Under an indoor blimp hangs a horizontal keel, a roll-wrapped carbon tube of 8 mm outside and 6 mm inside diameter. This part joins it to two of the struts that carry it.

Datum: the point on the keel's axis where the struts' axes meet. The struts are pultruded carbon tubes, 4 mm outside, which split if drilled. They rise in a plane square to the keel, one to each side, 39° from vertical. The keel runs straight through; it may be drilled, and it must neither slide nor turn.

Worst load: the whole hanging weight, 6.8 N, on this part alone. A cable tie begins 19 mm ahead of the datum. Used in dry halls, carried about and knocked now and then. Make it light. 5 a year.

Three tubes meet at odd angles in a piece of a few grams, and only five are needed, so it is sintered in PA12 with the keel's bore upright.

The keel passes through a slit sleeve 30 mm long, bored 8.1 mm with a 2.2 mm wall. An M2 screw crosses sleeve and tube: it fixes place and direction and draws the sleeve shut. It sits 8 mm aft of the struts, where its boss just clears their sockets, by 0.7 mm.

The struts can't be drilled, so they are glued into sockets 12 mm deep, bored 4.3 mm to leave room for glue. At 39° each strut pulls 6.8 / (2 × cos 39°) = 4.4 N. Over 151 mm² of glued surface that is 0.03 MPa. The depth serves to hold the struts' direction. They stop 6.5 mm from the keel's axis, which leaves about 2.4 mm of nylon between strut and keel.

The part in build123d (millimetres):

```python
"""Rear fitting."""

from functools import cache
from math import asin, cos, degrees, radians, sin
from build123d import *

GONDOLA_Z = 800  # underside of the gondola
KEEL_RISE = 97  # keel axis above that
HULL_RISE = 920  # hull axis above the keel
KEEL_Z = GONDOLA_Z + KEEL_RISE
HULL_Z = KEEL_Z + HULL_RISE
HULL_R, CROWN_X = 591, 65  # widest section
FORE_ARCS = [(1800, 12), (950, 50)]  # radius and last lean; a sphere closes the nose
AFT_ARCS = [(2900, -24), (1000, -51)]
PATCH_T = 0.5
PATCH_X = -275
PATCH_ROWS = [(-40, 0), (12, -33)]  # angle round the hull, shift along it
EYE_H = 10
KEEL_D = 8
STRUT_D = 4
REAR_FITTING_X = PATCH_X
FITTING_L = 30
SOCKET_FLOOR, SOCKET_DEPTH = 6.5, 12
END_REACH = 12
PLAY, GLUE_PLAY, COLLAR_WALL, LEAD_IN = 0.1, 0.3, 2.2, 0.4
SLEEVE_SPAN = 13
SLEEVE_BOSS_D = 7
SLEEVE_HOLE = 2.2
FITTING_SCREW_X = -8
EAR = 7.6
SLIT = 1.8
SCREW_OUT = 4.3
M2_HOLE = 2.4
M2_NUT_AF = 4.1
NUT_SINK = 1.6
UP = (Align.CENTER, Align.CENTER, Align.MIN)
DOWN = (Align.CENTER, Align.CENTER, Align.MAX)


@cache
def hull_arcs():
    """Centre, radius, first and last lean of each arc of the profile, from tail to nose."""
    arcs = []
    for run in (AFT_ARCS, FORE_ARCS + [(None, 90)]):
        x, r, lean = CROWN_X, HULL_R, 0
        for radius, end in run:
            radius = radius or r / cos(radians(lean))
            centre = (x - radius * sin(radians(lean)), r - radius * cos(radians(lean)))
            arcs.append((centre, radius, min(lean, end), max(lean, end)))
            x, r, lean = centre[0] + radius * sin(radians(end)), centre[1] + radius * cos(radians(end)), end
    return sorted(arcs, key=lambda arc: arc[2])


def profile(lean, lift=0):
    """Station and radius of the point that lies lift above the skin."""
    (x, r), radius, *_ = next(arc for arc in hull_arcs() if lean <= arc[3])
    return x + (radius + lift) * sin(radians(lean)), r + (radius + lift) * cos(radians(lean))


def lean_at(x):
    centre, radius, *_ = next(arc for arc in hull_arcs() if x <= profile(arc[3])[0])
    return degrees(asin((x - centre[0]) / radius))


def outward(angle):
    return Vector(0, -cos(radians(angle)), sin(radians(angle)))


def on_skin(x, angle, lift=0):
    """A plane that touches the hull, its x along the meridian and its z outward."""
    lean = lean_at(x)
    station, r = profile(lean, lift)
    normal = Vector(sin(radians(lean)), 0, 0) + outward(angle) * cos(radians(lean))
    along = Vector(cos(radians(lean)), 0, 0) - outward(angle) * sin(radians(lean))
    return Plane(Vector(station, 0, HULL_Z) + outward(angle) * r, along, normal)


def sleeve_r(d):
    return (d + PLAY) / 2 + COLLAR_WALL


SLEEVE_SCREW, SLEEVE_NUT = Pos(0, -SLEEVE_SPAN / 2) * Rot(90, 0, 0), Pos(0, SLEEVE_SPAN / 2) * Rot(-90, 0, 0)


@cache
def nut_seat(hole=M2_HOLE, reach=EAR):
    """Room for an M2 nut that stands on z = 0, and for its screw."""
    with BuildPart() as room:
        with BuildSketch():
            RegularPolygon(M2_NUT_AF / 2, 6, major_radius=False)
        extrude(amount=3)
        Cylinder(hole / 2, reach, align=DOWN)
    return room.part


@cache
def bore(d, length, mouths):
    """A hole along +z, with a lead-in at its top or at both ends."""
    r = d / 2
    with BuildPart() as room:
        Cylinder(r, length, align=UP)
        with Locations((0, 0, length)):
            Cone(r, r + LEAD_IN, LEAD_IN, align=DOWN)
        if mouths == 2:
            Cone(r + LEAD_IN, r, LEAD_IN, align=UP)
    return room.part


@cache
def collar(d, length):
    with BuildPart() as body:
        Cylinder(sleeve_r(d), length, rotation=(0, 90, 0))
        chamfer(body.edges().filter_by(GeomType.CIRCLE), 0.5)
    return body.part


@cache
def collar_room(d, length):
    """Bore and slit."""
    hole = Plane.YZ.offset(-length / 2) * bore(d + PLAY, length, 2)
    with BuildPart() as room:
        add(hole)
        Box(length, SLIT, d / 2 + SCREW_OUT + EAR, align=DOWN)
    return room.part


def sleeve(place, d, length, screw_x=0):
    """The bodies and the rooms of a collar whose screw goes through the tube, so that washer and nut only press the nylon onto it."""
    with BuildPart() as boss:
        with Locations(SLEEVE_SCREW):
            Cylinder(SLEEVE_BOSS_D / 2, SLEEVE_SPAN + NUT_SINK, align=DOWN)
    across = place * Pos(screw_x, 0)
    return [place * collar(d, length), across * boss.part], [place * collar_room(d, length), across * SLEEVE_NUT * nut_seat(SLEEVE_HOLE, SLEEVE_SPAN)]


@cache
def socket(d, floor):
    """A boss along +z for a glued tube, whose end stands at floor."""
    with BuildPart() as boss:
        Cylinder(d / 2 + 1.8, floor + SOCKET_DEPTH, align=UP)
        chamfer(boss.edges().sort_by(Axis.Z)[-1], 0.4)
    return boss.part


def socket_room(d, floor):
    return Pos(0, 0, floor) * bore(d + GLUE_PLAY, SOCKET_DEPTH, 1)


def beam(angle, side):
    """The angle round the hull on starboard (side -1) or port (1)."""
    return angle if side < 0 else 180 - angle


class Strut:
    """Runs from a keel fitting to the eye of a patch in the lower row."""

    def __init__(self, keel_x, patch_x, side):
        seat = on_skin(patch_x, beam(PATCH_ROWS[0][0], side), PATCH_T)
        self.foot, self.pin = Vector(keel_x, 0, KEEL_Z), seat.origin + seat.z_dir * EYE_H
        self.way = (self.pin - self.foot).normalized()
        self.length = (self.pin - self.foot).length - SOCKET_FLOOR - END_REACH
        across = seat.z_dir.cross(self.way).normalized()
        self.across = across if across.Z < 0 else -across  # of the two opposite directions, the one that points down
        self.eye = Plane(seat.origin, self.across.cross(seat.z_dir), seat.z_dir)
        self.tube = Location(Plane(self.foot + self.way * SOCKET_FLOOR, z_dir=self.way))
        self.end = Location(Plane(self.pin, -self.way, self.across))


REAR_STRUTS = [Strut(REAR_FITTING_X, PATCH_X, side) for side in (-1, 1)]
struts = REAR_STRUTS

places = [Plane((0, 0, 0), z_dir=s.way) for s in struts]
body, rooms = sleeve(Pos(), KEEL_D, FITTING_L, FITTING_SCREW_X)
body += [p * socket(STRUT_D, SOCKET_FLOOR) for p in places]
rooms += [p * socket_room(STRUT_D, SOCKET_FLOOR) for p in places]
with BuildPart() as fitting:
    add(body)
    add(rooms, mode=Mode.SUBTRACT)

result = fitting.part
```
